Air leaks between a small fan's housing and its cover; seal that joint. The fan makes about 400 Pa.

Datum is the centre of the housing's round well, which is 55.6 mm across. An exhaust channel leaves it toward the rear, between x -27.3 and -11.8, and is open at its far end. A flat land 1.75 mm wide runs along the edge of well and channel, with a wall round its outside. At the rear the land ends at a wall whose inside is an arc of radius 164.2 mm about x 1.2, y -134.4. The cover stands on screw posts, 1.0 mm above the land, and its flatness isn't held closely.

The impeller is 50 mm in diameter, centred at x 1.2, y 1.6. Its back turns 1.6 mm below the land, and nothing may touch it. The cover comes off for repairs only. One per robot.

At 400 Pa the seal needs very little pressure, but it must even out a cover that isn't quite flat. Soft foam does that. It is cut from sheet on a steel-rule die, the cheapest way to make a flat outline.

The sheet is 1.5 mm thick, and the 1.0 mm gap squeezes it by a third. The strip is 3 mm wide, as a narrower one would tear in handling. Of that, 1.6 mm lies on the land, 0.15 mm short of the wall, and 1.4 mm hangs over the well.

The impeller is off centre, so its edge passes under this overhang. Even at full thickness the foam stays 1.1 mm above it.

The ring isn't closed: it opens into two legs along the exhaust channel, whose open end has no land to seal against. Tape holds it to the cover during assembly.

The model, in CadQuery:

```python
"""Fan gasket. The origin is the centre of the rear wall's arc, so the well's centre lies at x -1.2, y 134.4; z = 0 is the face that lies on the land."""

import cadquery as cq

VOLUTE_AT = (-1.2, 134.4)
VOLUTE_R = 27.8
DUCT_X = (-29, -13)
FAN_BACK = 166.3
GASKET_T = 1.5


def rect(x0, x1, y0, y1):
    return cq.Workplane("XY").moveTo((x0 + x1) / 2, (y0 + y1) / 2).rect(x1 - x0, y1 - y0)


def volute(by=0):
    well = cq.Workplane("XY").moveTo(*VOLUTE_AT).circle(VOLUTE_R + by).extrude(GASKET_T)
    duct = rect(DUCT_X[0] + 0.5 - by, DUCT_X[1] + by, VOLUTE_AT[1], 175).extrude(GASKET_T)
    return well.union(duct)


rear_wall = cq.Workplane("XY").circle(FAN_BACK - 2.3).extrude(GASKET_T)
gasket = volute(1.6).intersect(rear_wall).cut(volute(-1.4))

result = gasket
```
